Please design the clockwise propeller (seen from above) for a four-rotor research aircraft. Two per aircraft, 400 a year.

It must give 11 N at 8,500 rpm for about 0.2 N m, and hover efficiently at half that thrust. Size class 10 x 5 inch; nothing may reach beyond 130 mm from the axis.

Datum is the motor's top face. The motor's seat stands 3 mm above it: 9 mm round with three flats, each 3.8 mm from the axis, one facing +y. A cap with an M5 shank and a 16.4 mm head clamps the hub from above; its head sits 10 mm over the datum. The anticlockwise motors have two flats, and this propeller must not seat on them.

Outdoor use, dry, 0 to 40 °C. Copies must balance alike.

A twisted blade that must repeat from copy to copy belongs in a mould. Glass-filled nylon gives it the stiffness.

Two blades reach 127 mm. The chord is widest near mid-span, about 29 mm, and over the outer two thirds the angle falls to hold roughly 5 inches of pitch. The section is flat underneath, with 1 mm edges over most of the span so that the melt fills them.

The root works hardest. At 8,500 rpm a blade of about 6.7 g centred 60 mm out pulls 0.0067 x 0.06 x 890² = 320 N. With bending from 5.5 N of lift, I estimate 30 MPa at 11 mm radius, against about 100 for the material. So the blade thickens there to 2.4 mm at its edges and about 4 at the crown.

The hub is 12.2 mm across and 10 high, widest at the mould's parting, 6.5 mm up. Its three-flat socket has 0.1 mm play and is 3 mm deep, below the blade roots. The bore is 5.1 mm.

The cap's head reaches 8.2 mm from the axis, past the hub, so the blade roots have to pass under its rim. The blade sections at 3 and 11 mm radius are set low enough to clear the head by about 0.15 mm, and still leave the roots above the socket. With these sections 0.2 mm higher, the roots would stand about 0.05 mm above the hub's top there, and the head would press on them before it clamps the hub.

The model, in build123d:

```python
"""Propeller CW."""

from build123d import *

DRIVE_D = 9
DRIVE_FLAT = 3.8
DRIVE_H = 3
FLATS_CW = 3
HUB_D, HUB_H, HUB_BORE, HUB_PARTING, PROP_R = 12.2, 10, 5.1, 6.5, 127
# the first two sections keep the blades' roots under the rim of the cap's head
BLADE = [(3, -4, 7.5, 4, 5.3, 0.4, 4), (11, -5, 8.7, 5, 4.3, 1.7, 2.4), (25, -7.5, 11.3, 8.5, 3.6, 1.9, 1.2), (42, -9.5, 12.8, 13.5, 2.9, 1.5, 1), (58, -11, 12.9, 16, 3.3, 1.3, 1),
         (75, -11.5, 12.6, 15.5, 4.9, 1.1, 1), (92, -11.5, 12.1, 13, 6.4, 0.9, 1), (107, -11, 11.7, 9.5, 7.6, 0.7, 1), (118, -9.5, 11.2, 6.5, 8.3, 0.5, 1),
         (124, -7, 10.7, 4, 8.8, 0.3, 1), (PROP_R, -3.5, 10.2, 1.5, 9.3, 0.1, 1)]
CUT = Mode.SUBTRACT


def post(d, z0, z1, at=((0, 0),), mode=Mode.ADD):
    """Upright cylinders."""
    add([Solid.make_cylinder(d / 2, z1 - z0, Plane((x, y, z0))) for x, y in at], mode=mode)


def turned(profile, mode=Mode.ADD):
    """A profile of (r, z) revolved about z. A third number is the radius of the arc that leads to that point."""
    with BuildSketch(Plane.XZ) as half:
        with BuildLine():
            for a, b in zip(profile, profile[1:] + profile[:1]):
                RadiusArc(a[:2], b[:2], b[2]) if len(b) > 2 else Line(a[:2], b)
        make_face()
    revolve(half.sketch, Axis.Z, mode=mode)


def drive_outline(flats, play=0):
    """The seat that takes the motor's torque."""
    with BuildSketch() as outline:
        Circle(DRIVE_D / 2 + play)
        with PolarLocations(DRIVE_FLAT + play, flats, 90):
            Rectangle(DRIVE_D, DRIVE_D, align=(Align.MIN, Align.CENTER), mode=CUT)
    return outline.sketch


def blade_section(r, lead_y, lead_z, trail_y, trail_z, camber, edge):
    """A flat-bottomed aerofoil with a land at both edges."""
    lead, trail, half = Vector(r, lead_y, lead_z), Vector(r, trail_y, trail_z), Vector(0, 0, edge / 2)
    crown = lead + (trail - lead) * 0.38 + half + Vector(0, 0, camber)
    back = Edge.make_spline([lead + half, crown, trail + half], parameters=[0, 0.4, 1])
    return Wire([back, Edge.make_line(trail + half, trail - half), Edge.make_line(trail - half, lead - half), Edge.make_line(lead - half, lead + half)])


flats = FLATS_CW

blade, seat = Solid.make_loft([blade_section(*row) for row in BLADE]), drive_outline(flats, 0.1)
with BuildPart() as part:
    turned([(0, 0), (HUB_D / 2 - 0.15, 0), (HUB_D / 2, HUB_PARTING), (HUB_D / 2 - 0.1, HUB_H), (0, HUB_H)])
    with PolarLocations(0, 2):
        add(blade)
    # bore for the cap's shank, and the motor's seat, which stays below the blades' roots
    post(HUB_BORE, 0, HUB_H, mode=CUT)
    extrude(seat, DRIVE_H, mode=CUT)

result = part.part
```
